A hand-aimed camera stands beside the inner wall of a robot's left tray. This part carries it and houses its voltage converter.

Positions: x from the camera's swivel line, y out from the wall, z up from the floor.
1. The wall has two countersunk M3 holes at x 0, z 19 and 38. Screws come from behind it and reach 3 mm past its face.
2. A 2 mm plate lies on top, underside at z 42, held by 2.9 × 9.5 mm tapping screws at x ±8.5, y 28. Below it hang an M4 nut (7 mm across flats, 3.2 mm high) and 4 mm of stud, at y 18.
3. The converter is 18 × 22 × 12 mm. Its leads leave away from the wall.
4. Cables cross the floor up to z 13.
5. A hand may push with 10 N at z 91.

We need one a year, for dry use.

A pocket, a nut recess and threads on two faces make this a printed part: a PA12 block, 24 mm wide, 32 mm deep and 27 mm high, sintered from powder.

It starts at z 15, over the cables, and ends at z 42 under the plate. The converter slides into a pocket from the outer side, with 0.3 mm play at each flank. The pocket is 21 mm deep, so the converter's end stays 1 mm proud with its leads and can be gripped. The pocket alone doesn't keep it from shaking out, so a dab of neutral-cure silicone at the mouth fixes it, where a knife can reach the dab when the converter is changed.

Brass M3 inserts take the wall screws, since threads cut in nylon wear when the bracket is refitted. A 10 N push at z 91, levering about the lower screw, pulls the upper one with 10 × 72/19 = 38 N.

On top, a hexagon recess 7.4 mm across and 3.5 mm deep keeps the M4 nut from turning, so the camera screws in from above without a spanner. Two 2.3 mm pilot holes take the plate's tapping screws. They are 10 mm deep and open into the pocket, whose roof is 9.1 mm thick. The screws reach 7.5 mm below the plate and end 1.6 mm short of the pocket; longer ones could pierce the converter.

The model, in OpenSCAD:

```openscad
/*
Camera bracket. y = 0 lies on the inner wall's face, and the bracket runs from it toward -y; z = 0 is its underside, 15 mm over the floor.
The converter slides into the pocket and is fixed at its mouth with a dab of neutral-cure silicone.

MOUNT_Z, MOUNT_SCREW_Z and CONVERTER_Z are heights over the ground, which lies 40 mm under the floor's top face.
INNER_Y, INNER_FACE, CAMERA_Y and PLATE_SCREW_Y are measured outward from the robot's centre plane, 8 mm behind the wall's face.
*/

$fn = 96;
eps = 0.01;

M4_CLEAR = 4.5;
// for 2.9 tapping screws and M3 inserts
PILOT = 2.3;
INSERT_D = 4;
INSERT_L = 4;
INNER_Y = 5;
INNER_T = 3;
INNER_FACE = INNER_Y + INNER_T;
CAMERA_Y = 26;
MOUNT_L = 24;
MOUNT_W = 32;
MOUNT_H = 27;
MOUNT_Z = 55;
MOUNT_SCREW_Z = [59, 78];
CONVERTER = [18, 22, 12];
CONVERTER_Z = 66.5;
PLATE_PITCH = 17;
PLATE_SCREW_Y = 36;
STUD_L = 6;
STUD_NUT_AF = 7;
STUD_NUT_H = 3.2;


// A hole that goes down from z = 0.
module hole(r, depth, sides = $fn) {
    translate([0, 0, -depth])
        cylinder(r = r, h = depth + eps, $fn = sides);
}


module bracket() {
    difference() {
        rotate([90, 0, 0])
            linear_extrude(MOUNT_W)
                offset(r = 1) offset(delta = -1)
                    translate([-MOUNT_L / 2, 0])
                        square([MOUNT_L, MOUNT_H]);

        translate([0, CONVERTER[1] / 2 - MOUNT_W - 1, CONVERTER_Z - MOUNT_Z + 0.2])
            cube([CONVERTER[0] + 0.6, CONVERTER[1], CONVERTER[2] + 0.4], center = true);

        for (z = MOUNT_SCREW_Z)
            translate([0, 0, z - MOUNT_Z])
                rotate([-90, 0, 0])
                    hole(INSERT_D / 2, INSERT_L + 1.5);

        for (k = [-1, 1])
            translate([k * PLATE_PITCH / 2, INNER_FACE - PLATE_SCREW_Y, MOUNT_H])
                hole(PILOT / 2, 10);

        translate([0, INNER_FACE - CAMERA_Y, MOUNT_H]) {
            hole(M4_CLEAR / 2 + 0.25, STUD_L - 1);
            hole((STUD_NUT_AF / 2 + 0.2) / cos(30), STUD_NUT_H + 0.3, sides = 6);
        }
    }
}

bracket();
```
